A robot's forearm hangs from its upper arm by this piece, one in each arm, 100 a year. The datum is the underside of a 44 mm steel flange above, which has four M3 threads at x ±13, y ±7 and an 11 mm cable bore in its middle. The elbow axis runs along x, 54 mm below. On it sits a servo with two output discs, 19 mm across, whose outer faces are 44 mm apart. Each has four M2.5 threads on a 14 mm circle, and a pin with a 5 mm spigot stands outside it, carrying a bearing. A guard with a keyway 22.6 mm wide goes over each side. A soft boot hangs round the joint; its mouth, 57 mm across, lies 20 to 21 mm below the datum. A push at the fingertips loads each pin with about 305 N, up or down, or fore and aft when the elbow is bent.

The two discs and the flange ask for a U with 44 mm between its legs. One strip of 2 mm S355, laser cut and bent twice, makes it. The U is narrow for its depth, so it is formed over a mandrel. The 5 mm pin holes are reamed after bending, which puts them on one line whatever the bends did.

The top is 30 mm wide, room for the four M3 screws and a 15 mm hole with a cable bush. The legs narrow to 22 mm before they reach the boot's mouth. There their corners lie 26.4 mm from the middle, 2 mm inside the boot; at 30 mm they would all but touch it. The 22 mm also fits the guards' keyways and still covers the 19 mm discs.

Each leg ends 11 mm below the axis, with rounded corners. Zinc plating suits indoor use.

The part in CadQuery (millimetres):

```python
"""Elbow fork. The origin is the shoulder, 183 mm above the datum: the flange's underside is at z = -183, the elbow axis at z = -237."""

import cadquery as cq

ELBOW_DROP = 237
CLEAR = {2.5: 2.9, 3: 3.4, 4: 4.5, 5: 5.5, 6: 6.6, 8: 9}
BEND_RADIUS = {2: 2.5, 3: 4, 4: 5}  # inside, by thickness

SERVO_H = 34
HORN_H = 5
HORN_HOLES = (7, 45, 360, 4)  # radius, start, sweep, count
FRICTION_T = 2
FOOT_Z = -175
SPINDLE_FLANGE = (44, 6)
SPINDLE_Z = FOOT_Z - FRICTION_T  # the flange's top
FORK_T, FORK_W, FORK_LEG, FORK_HOLE = 2, 30, 22, 15
FORK_SCREWS = (26, 14, 2, 2)  # spacing and count, x and y
FORK_Z, FORK_SPAN = SPINDLE_Z - SPINDLE_FLANGE[1], SERVO_H + 2 * HORN_H
PIN_SPIGOT = 5


def make_elbow_fork():
    r = BEND_RADIUS[FORK_T]
    fold = FORK_Z - FORK_T - r
    bottom = -ELBOW_DROP - FORK_LEG / 2
    height = FORK_Z - bottom

    # the bent sheet
    inside = (
        cq.Workplane("XY", origin=(0, 0, bottom - FORK_T))
        .box(FORK_SPAN, 2 * FORK_W, height, centered=(True, True, False))
        .edges("|Y and >Z")
        .fillet(r)
    )
    fork = (
        cq.Workplane("XY", origin=(0, 0, bottom))
        .box(FORK_SPAN + 2 * FORK_T, FORK_W, height, centered=(True, True, False))
        .edges("|Y and >Z")
        .fillet(r + FORK_T)
        .cut(inside)
    )

    # the legs' outline, seen from the side
    half = [
        (FORK_W / 2, FORK_Z),
        (FORK_W / 2, fold - 4),
        (FORK_LEG / 2, fold - 12),
        (FORK_LEG / 2, bottom),
    ]
    outline = (
        cq.Workplane("YZ")
        .polyline(half + [(-y, z) for y, z in reversed(half)])
        .close()
        .extrude(FORK_SPAN, both=True)
        .edges("|X")
        .filter(lambda e: abs(e.Center().y) < FORK_LEG / 2 + 1)
        .fillet(10)
    )
    fork = fork.intersect(outline)

    elbow = cq.Workplane("YZ", origin=(0, 0, -ELBOW_DROP))
    horn_holes = elbow.polarArray(*HORN_HOLES).circle(CLEAR[2.5] / 2).extrude(60, both=True)
    pin_hole = elbow.circle(PIN_SPIGOT / 2).extrude(60, both=True)

    top = cq.Workplane("XY", origin=(0, 0, FORK_Z))
    screw_holes = top.rarray(*FORK_SCREWS).circle(CLEAR[3] / 2).extrude(4, both=True)
    centre_hole = top.circle(FORK_HOLE / 2).extrude(4, both=True)

    return fork.cut(horn_holes).cut(pin_hole).cut(screw_holes).cut(centre_hole)


result = make_elbow_fork()
```
